In the face of a machine tool's platter is a recess 100 mm across and 6 mm deep, with the pockets of eight mounting screws on a 56 mm circle in its floor, and this cover keeps chips out of them. Fixtures rest on the platter's face around it and centre with a 25 mm spigot in a bore below the recess, so the cover must touch neither; the floor has four M3 threads on 75 mm. It comes off whenever the platter is removed, is hit by chips, coolant and now and then a dropped part, and is made 300 times a year.

The cover must never lift or push a fixture. So it is 5.9 mm thick and lies 0.1 mm under the platter's face, and its bore is 26 mm, 0.5 mm clear of the spigot all round.

It is turned from 42CrMo4, rim and bore in one chucking. Tempered steel resists dents, and a raised dent would tip the next fixture. The rim is 99.8 mm, which goes into the recess by hand and leaves a gap of only 0.1 mm for chips.

A disc this close is hard to get out again. The lower edge of the bore therefore has a 2 mm chamfer, a lip to hook a tool under. Four countersunk M3 screws hold it with their heads below the surface; it carries no load.

The model, in CadQuery:

```python
"""Centre plate."""

import cadquery as cq

CLEAR = {3: 3.4, 4: 4.5, 5: 5.5, 6: 6.6, 25: 25.5}
HEAD = {3: 6.8, 5: 10, 6: 11}  # countersink for M3, counterbores for M5 and M6
PLATE_D, PLATE_T, PLATE_PCD, PLATE_ANGLE = 100, 6, 75, 49
PLATE_BORE, PLATE_PLAY, PLATE_DROP = 26, 0.2, 0.1  # the plate is only a cover: fixtures stand and centre on the platter itself
PLATE_SCREWS = 4

plate = (
    cq.Workplane("XY")
    .circle((PLATE_D - PLATE_PLAY) / 2)
    .circle(PLATE_BORE / 2)
    .extrude(PLATE_DROP - PLATE_T)
    .faces(">Z").edges().chamfer(0.3)
    .faces("<Z").edges(cq.selectors.RadiusNthSelector(-1)).chamfer(0.5)
    .faces("<Z").edges(cq.selectors.RadiusNthSelector(0)).chamfer(2)  # the chamfer underneath is a lip to lift it by
)

plate = (
    plate.faces(">Z").workplane(origin=(0, 0, 0))
    .polarArray(PLATE_PCD / 2, PLATE_ANGLE, 360, PLATE_SCREWS)
    .cskHole(CLEAR[3], HEAD[3], 90)
)

result = plate
```
